The nose of a drone has a lit bar that shows the pilot which way it faces, and this part passes the blue light of a few LEDs evenly through the shell. The slot in the shell is 24.2 x 2.3 mm with round ends. The wall there is 1.2 mm thick, bowed to a 100 mm radius across the nose and leaning back by 2.5°. Behind it stands the LED board, 31 x 8 mm, whose face is 4.2 mm behind the outer surface at the middle of the slot. The LEDs need 0.9 mm free in front of the board. It's used outdoors and knocked about in bags; 20,000 a year.

The LEDs are separate points and the bar should look like one line, so the material is a blue, diffusing polycarbonate, which also stands knocks. It is moulded in a polished cavity.

A bar of 24 x 2.1 mm fills the slot with 0.12 to 0.16 mm of play all round. Its face follows the bow of the nose and ends 0.1 mm below the surface, so it doesn't catch in a bag.

Behind the wall, a flange of 26.4 x 4.5 mm overlaps the slot by about 1.05 mm on every side. It stops the lens from being pushed out and gives the glue its area, out of sight. The flange follows the inside of the shell and reaches back to 0.05 mm from the board at its ends. Between them a recess 0.9 mm deep clears the LEDs. The gate is on the end of the flange, where no one sees it.

Without draft, the sides of the bar and the flange and the ends of the recess would drag in the mould. They have 1°, both ways from the floor of the recess, where the mould parts: the bar and the flange narrow toward the face, by at most 0.04 mm a side, and the flange's two ends beside the recess narrow toward the board, by 0.02 mm a side, so that the recess widens. The bar has its full size where it leaves the flange. The recess is open above and below, and a mould that parted at the board would rub steel on steel at its ends.

CAD program (build123d, mm):

```python
"""Light lens, drawn where it stands in the drone: the nose points to -y and z is up. The middle of the slot, at the shell's outer surface, is at (0, -81.5, 36.7)."""

import math
from build123d import *

WALL = 1.2
DRAFT = 1.0
SEAM_Z = 31.5
NOSE_Y, TAIL_Y, WAIST_X = -83, 58, 23
FRONT_PLAN = [(0, NOSE_Y, 100), (21.4, -79.6, 6.5), (24.3, -67.1, 2.2), (32.4, -64.7, 2.2), (35.8, -44, 30), (35.8, -30, 5)]
WAIST_CORNER = (WAIST_X, -24, 2)
TAIL_PLAN = [(WAIST_X, 46, 30), (21.8, TAIL_Y, 3)]
UPPER_DRAFT = 2.5
CROWN_Z = 46.5
LIGHT_W, LIGHT_H, LIGHT_Z = 24, 2.1, 36.7
LED_BOARD = (31, 8, 1.0)
LED_BOARD_Y = -76.3


def slope(angle):
    return math.tan(math.radians(angle))


def whole(half):
    """The corners of a half outline and their mirror images."""
    return [*half, *((-c[0], *c[1:]) for c in half[::-1] if c[0])]


def oblong(x0, x1, y0, y1, r=0.0):
    return [(x0, y0, r), (x1, y0, r), (x1, y1, r), (x0, y1, r)]


def rim(corners, z=0.0, inset=0.0):
    """The closed outline through corners (x, y, radius) at height z, moved inward by inset."""
    points = [Vector(c[0], c[1], z) for c in corners]
    way = math.copysign(1, sum(a.X * b.Y - b.X * a.Y for a, b in zip(points, points[1:] + points[:1])))
    ends = []
    for k, (point, corner) in enumerate(zip(points, corners)):
        a, b = (point - points[k - 1]).normalized(), (points[(k + 1) % len(points)] - point).normalized()
        point += Vector(-a.Y - b.Y, a.X + b.X) * (way * inset / (1 + a.dot(b)))
        half_turn = math.acos(max(-1, min(1, a.dot(b)))) / 2
        r = max(corner[2] - inset * math.copysign(1, a.cross(b).Z * way), 0.2) if len(corner) > 2 and corner[2] else 0
        run = r * math.tan(half_turn)
        ends.append((point - a * run, r and point + (b - a).normalized() * (r / math.cos(half_turn) - r), point + b * run))
    edges = []
    for (start, middle, end), following in zip(ends, ends[1:] + ends[:1]):
        if middle != 0:
            edges.append(Edge.make_three_point_arc(start, middle, end))
        if (following[0] - end).length > 1e-5:
            edges.append(Edge.make_line(end, following[0]))
    return Wire(edges)


def ruled(*outlines):
    return Solid.make_loft(list(outlines), ruled=True)


def stepped(corners, *levels):
    """A body on one outline through levels (z, inset): draft and chamfers."""
    return ruled(*(rim(corners, z, inset) for z, inset in levels))


def placed(plane, *shapes):
    return [s.transform_shape(plane.reverse_transform) for s in shapes]


def join(*shapes):
    add(list(shapes))


def cut(*shapes):
    add(list(shapes), mode=Mode.SUBTRACT)


BODY_PLAN = whole([*FRONT_PLAN, WAIST_CORNER, *TAIL_PLAN])
NOSE_PLANE = Plane((0, 0, LIGHT_Z), x_dir=(1, 0, 0), z_dir=(0, -1, 0))
LIGHT_SLOT = oblong(-LIGHT_W / 2, LIGHT_W / 2, -LIGHT_H / 2, LIGHT_H / 2, LIGHT_H / 2)
LIGHT_FLANGE = oblong(-LIGHT_W / 2 - 1.2, LIGHT_W / 2 + 1.2, -LIGHT_H / 2 - 1.2, LIGHT_H / 2 + 1.2, 1)


def upper_sides(inset, z0=SEAM_Z):
    return stepped(BODY_PLAN, *((z, inset + (z - SEAM_Z) * slope(UPPER_DRAFT)) for z in (z0, CROWN_Z + 1)))


board = -LED_BOARD_Y + LED_BOARD[2] + 0.05
parting = board + 0.9  # the floor of the recess, where the mould parts: the draft runs both ways from it
with BuildPart() as flange:
    join(*placed(NOSE_PLANE, stepped(LIGHT_FLANGE, (board, (parting - board) * slope(DRAFT)), (parting, 0), (90, (90 - parting) * slope(DRAFT)))))
    add(upper_sides(WALL + 0.05), mode=Mode.INTERSECT)
    cut(*placed(NOSE_PLANE, stepped(oblong(-LIGHT_W / 2 + 0.2, LIGHT_W / 2 - 0.2, -5, 5), (70, (70 - parting) * slope(DRAFT)), (parting, 0))))  # room for the LEDs, wider toward the board
with BuildPart() as lens:
    join(*placed(NOSE_PLANE, stepped(LIGHT_SLOT, (board + 2, 0), (90, (90 - board - 2) * slope(DRAFT)))))  # full size where it leaves the flange
    add(upper_sides(0.1), mode=Mode.INTERSECT)
    add(flange.part)

result = lens.part
```
